Where two links of a robot arm meet, sixteen countersunk screws lie in a groove round the joint, and this part covers them. The groove is 9 mm wide with a floor of 89.6 mm diameter, between barrels of 92 mm; in some places one barrel turns, 0.3 mm beyond the groove. Technicians must be able to move the cover aside by hand along the barrels and put it back, many times over. It carries no load but meets dust, wet cloths and trainees' hands; 1,800 are used a year.

A clip or split band would leave an end to catch on, so I make a closed ring that stretches over the barrel and springs back into the groove. Moulded silicone stretches easily and stands wet cleaning.

The bore is 89.0 mm, 0.6 under the groove's floor, so the ring stays gripped with only 0.7% of stretch. To slide over the 92 mm barrel it stretches by 3.4%, which a hand manages. Its length of 8.8 leaves 0.1 at each end of the groove. It is moulded 92 across and 1.5 thick, and once stretched stands about 0.3 proud. Chamfers of 0.3 on both outer edges keep a cloth from catching there.

The model, in CadQuery:

```python
"""Large seam ring."""

import cadquery as cq

r = 46  # radius at mouth and port
BREAK = 0.3
RING_W = 9
RING_T = 1.2
RING_GRIP = 0.6

collar = 2 * (r - RING_T)
bore = collar - RING_GRIP

result = (
    cq.Workplane("XY", origin=(0, 0, 0.1 - RING_W))
    .circle(r)
    .extrude(RING_W - 0.2)
    .edges("%CIRCLE")
    .chamfer(BREAK)
    .faces(">Z")
    .workplane()
    .hole(bore)
)
```
